- The carrying handle of a drone, arching over its battery.
- Datum: top plate of the hub, at the handle's middle.
- Two upright metal anchors, 24 mm wide. Their outer faces are 156.5 mm apart, and each has M3 holes 22 and 40 mm up.
- Outside each leg of the handle a metal plate, 24 x 34 mm and 2 mm thick, clamps it to the anchor with the same two screws.
- The battery below is 88 mm wide and reaches 95 mm up. Fingers need at least 25 mm above it.
- The handle must keep its shape when let go, so that the battery slides out freely beneath it.
- It carries 160 N, jerks included, half on each side.
- Rain, sun, -20 to 45 °C.
- 120 a year.

Webbing is soft in the hand and light, but it would sag onto the battery. So doubled nylon webbing, 20 mm wide and 3 mm thick, is cut with sealed edges and heat-set over an arched form.

Strength is no issue. Each leg takes 80 N; across a 3.4 mm screw hole 16.6 x 3 = 50 mm² remains, so the stress is 1.6 MPa. The clamp plates hold the yarns that the holes cut.

The legs lie on the anchors' outer faces and stand straight for 68 mm. Then 40 mm bends turn them into a shallow crown of 125 mm radius. The crown's underside is 129 mm above the plate in the middle, which leaves 34 mm over the battery there. It falls toward the sides, and this sets the legs' length: 40 mm out, where a hand's outer fingers end, 27 mm is left. Legs 5 mm shorter would leave 29 mm in the middle, but only 22 mm there of the 25 mm needed. The 27 mm suits bare hands; thick gloves will be tight.

Two holes in each leg, 18 mm apart, keep it from pivoting on its anchor.

CAD program (build123d, mm):

```python
"""Handle strap. Doubled nylon webbing that arches over the battery. z = 0 is at the legs' lower ends, 12 mm above the top plate."""

from math import cos, radians, sin
from build123d import *

CLEAR = {2: 2.4, 2.5: 2.9, 3: 3.4, 4: 4.5}  # ISO 273 medium
HUB_HALF = 88
STRAP = 3
STRAP_WIDTH = 20
STRAP_LEG = 68  # leaves room over the battery for the outer fingers too
STRAP_CORNER, STRAP_TURN, STRAP_FLAT, STRAP_CROWN = 40, 66, 4, 125
STRAP_ARCH = [(STRAP_CORNER, STRAP_TURN, STRAP_FLAT), (STRAP_CROWN, 180 - 2 * STRAP_TURN, STRAP_FLAT), (STRAP_CORNER, STRAP_TURN, STRAP_LEG)]  # radius, angle, straight after it
STRAP_HALF = STRAP_CORNER * (1 - cos(radians(STRAP_TURN))) + STRAP_FLAT * sin(radians(STRAP_TURN)) + STRAP_CROWN * cos(radians(STRAP_TURN))
STRAP_HOLES = (10, 28)
ALONG_X = Plane.YZ.location

with BuildPart() as strap:
    with BuildSketch(Plane.XZ):
        with BuildLine():
            ends = []
            for out in (0, STRAP):
                edge = Line((STRAP_HALF + out, 0), (STRAP_HALF + out, STRAP_LEG))
                for radius, angle, straight in STRAP_ARCH:
                    arc = JernArc(edge @ 1, edge % 1, radius + out, angle)
                    edge = Line(arc @ 1, arc @ 1 + (arc % 1) * straight)
                ends.append(edge @ 1)
            Line(*ends)
            Line((STRAP_HALF, 0), (STRAP_HALF + STRAP, 0))
        make_face()
    extrude(amount=STRAP_WIDTH / 2, both=True)
    with Locations(*[Pos(0, 0, z) * ALONG_X for z in STRAP_HOLES]):
        Cylinder(CLEAR[3] / 2, 2 * HUB_HALF, mode=Mode.SUBTRACT)

result = strap.part
```
